The body of a mower's electrical box must hold two batteries (each 181 × 77 × 167 mm, 5.7 kg) side by side front to back, with a motor driver, breakers, contactor and control board. Between its separate side plates and hinged lid it may be 440 mm wide, 170 mm deep and 290 mm high. The datum is the middle of the front face's lower edge. Four M6 bolts come up through the frame at 203 mm either side, 9.5 and 137 mm back. The lid's hinge line is 42 mm back along the top, and its latch needs an edge to catch low at the rear. Two M25 motor sockets face forward. A charging socket and an aerial go on top. It must stay dry inside on 45 degree slopes in rain. Build rate: 500 a year.

Batteries and electrics have to go in from behind, so the body is one strip of sheet folded round the other sides: a 41 mm roof, a 282 mm front wall, the floor, and a 26 mm lip at the rear. The lip stiffens the floor, stops the batteries and gives the latch its edge. Three folds leave no seam at the front or below.

I use 1.9 mm DC01, laser cut flat and 436 mm wide. Inside, 161 mm is left between wall and lip, which takes both batteries with room for foam at each end.

The holes for units, sockets, hinges and battery rods are cut in the flat. The four 8.7 mm holes for the frame bolts' clinch nuts are drilled after bending, as the front pair lies close to the fold and would be pulled oval. Two 5 mm holes in the floor, 106 mm back at either side, drain whatever gets in on the level or across a slope. On a 45 degree descent these alone would fall short: water could stand 102 mm up the front wall, over the motor sockets, before it reached them. So two more 5 mm holes lie 210 mm either side and 27 mm back, just clear of the frame member below; they keep that water under 23 mm deep, below the sockets' holes. On a climb up to 24 mm could still stand behind the lip until the mower levelled. So a third pair of 5 mm holes is drilled after bending, 210 mm either side and 160 mm back: they reach the rear fold, where that water gathers, and open over the rounded rear edge of the frame member below.

The model, in CadQuery:

```python
"""Box. Roof, front wall, floor and lip; the sides are welded in."""

import math

import cadquery as cq

LIGHT = 1.9
CLEAR = {3: 3.4, 4: 4.5, 5: 5.5, 6: 6.6, 8: 9, 10: 11}  # clearance holes
TUBE_H = 50
RAIL_Z = 203
RAIL_REAR = 460
RAIL_TOP = RAIL_Z + TUBE_H / 2
POST_MEMBER_Y = 295
REAR_Y = RAIL_REAR - TUBE_H / 2
BOX_W = 436
BOX_FRONT = 298
BOX_REAR = 465
BOX_TOP = 510
BOX_LIP = 26
BOX_H = BOX_TOP - RAIL_TOP
BOX_D = BOX_REAR - BOX_FRONT
BOX_BOLT_X, BOX_BOLT_Y = 203, (POST_MEMBER_Y + 12.5, REAR_Y)
DRAIN_X, DRAIN_Y = 210, (325, 404, 458)  # for descents, level ground and climbs; the last pair is drilled after bending
DRAIN_D = 5
HINGE_X, HINGE_Y, CLINCH_HOLE = 120, 340, {5: 6.4, 6: 8.7}
ROOF_D = HINGE_Y - BOX_FRONT - 1
BATTERY_X = -98
BATTERY_Y = (342, 419.2)
STRAP_PITCH = 204
STRAP_Y = sum(BATTERY_Y) / 2
STRAP_X = [BATTERY_X + s * STRAP_PITCH / 2 for s in (-1, 1)]
DIN_AT = (46, 384)
DIN_SCREWS = 56
DRIVER_AT, DRIVER_SCREWS, BUS_AT, BUS_SCREWS = (146, 364), (108, 60), (-88, 462), 76
TILT_AT = (-100, 491)
TILT_SCREWS = 40
BOARD_AT = (118, 372)
BOARD_SCREWS = (120, 86)
CONTACTOR_AT = (10, 462)
CONTACTOR_SCREWS = 62
AERIAL_AT = (50, 312)
POWER_SOCKET = 25
CHARGE_SOCKET = 16
SOCKET_FLAT = 1
MOTOR_SOCKETS = [(30, 268), (30, 312)]
CHARGE_SOCKET_AT = (-50, 319)
TORQUE_HINGE_PX = 30  # screw pitch across the pin
TORQUE_HINGE_PY = 30  # screw pitch along the pin
SIDES = (-1, 1)


def grid(across, along):
    return [(a * across / 2, b * along / 2) for a in SIDES for b in SIDES]


def socket_hole(plane, x, y, size):
    """Its flat keeps a socket from turning."""
    radius = size / 2 + 0.15
    flat = radius - SOCKET_FLAT
    half = math.sqrt(radius**2 - flat**2)
    return plane.moveTo(x + flat, y - half).threePointArc((x - radius, y), (x + flat, y + half)).close()


def floor_screws():
    return [(DRIVER_AT[0] + u, DRIVER_AT[1] + v) for u, v in grid(*DRIVER_SCREWS)] + [(DIN_AT[0] + s * DIN_SCREWS / 2, DIN_AT[1]) for s in SIDES]


def hinge_screws(leaf):
    return [(s * HINGE_X + t * TORQUE_HINGE_PY / 2, HINGE_Y + leaf * TORQUE_HINGE_PX / 2) for s in SIDES for t in SIDES]


def board_screws():
    return [(BOARD_AT[0] + u, BOARD_AT[1] + v) for u, v in grid(*BOARD_SCREWS)]


def wall_screws():
    return [(x + s * pitch / 2, z) for (x, z), pitch in ((CONTACTOR_AT, CONTACTOR_SCREWS), (BUS_AT, BUS_SCREWS), (TILT_AT, TILT_SCREWS)) for s in SIDES]


rear = BOX_D - LIGHT
outside = [(ROOF_D, BOX_H), (0, BOX_H), (0, 0), (rear, 0), (rear, BOX_LIP)]
inside = [(ROOF_D, BOX_H - LIGHT), (LIGHT, BOX_H - LIGHT), (LIGHT, LIGHT), (rear - LIGHT, LIGHT), (rear - LIGHT, BOX_LIP)]
box = cq.Workplane("YZ").polyline(outside + inside[::-1]).close().extrude(BOX_W / 2, both=True)
for corners, radius in ((inside[1:-1], LIGHT), (outside[1:-1], 2 * LIGHT)):
    for y, z in corners:
        box = box.edges("|X").edges(cq.selectors.NearestToPointSelector((0, y, z))).fillet(radius)

floor = [(BOX_BOLT_X * s, y, CLINCH_HOLE[6]) for s in SIDES for y in BOX_BOLT_Y] + [(x, STRAP_Y, CLEAR[6]) for x in STRAP_X]
floor += [(x, y, CLEAR[4]) for x, y in floor_screws()] + [(s * DRAIN_X, y, DRAIN_D) for s in SIDES for y in DRAIN_Y]
top = [(x, y, CLINCH_HOLE[5]) for x, y in hinge_screws(-1)] + [(*AERIAL_AT, 10.3)]
for level, holes in ((2 * LIGHT, floor), (BOX_H, top)):  # the rear drains also pass the fold's inner radius
    drills = cq.Workplane("XY", origin=(0, 0, level))
    for x, y, d in holes:
        drills = drills.moveTo(x, y - BOX_FRONT).circle(d / 2)
    box = box.cut(drills.extrude(-2 * LIGHT))

roof = cq.Workplane("XY", origin=(0, 0, BOX_H))
box = box.cut(socket_hole(roof, CHARGE_SOCKET_AT[0], CHARGE_SOCKET_AT[1] - BOX_FRONT, CHARGE_SOCKET).extrude(-LIGHT))

wall = cq.Workplane("XZ")
for spots, d in ((board_screws(), 4.2), (wall_screws(), CLEAR[4])):
    for x, z in spots:
        wall = wall.moveTo(x, z - RAIL_TOP).circle(d / 2)
for x, z in MOTOR_SOCKETS:
    wall = socket_hole(wall, x, z - RAIL_TOP, POWER_SOCKET)
box = box.cut(wall.extrude(-LIGHT))

result = box
```
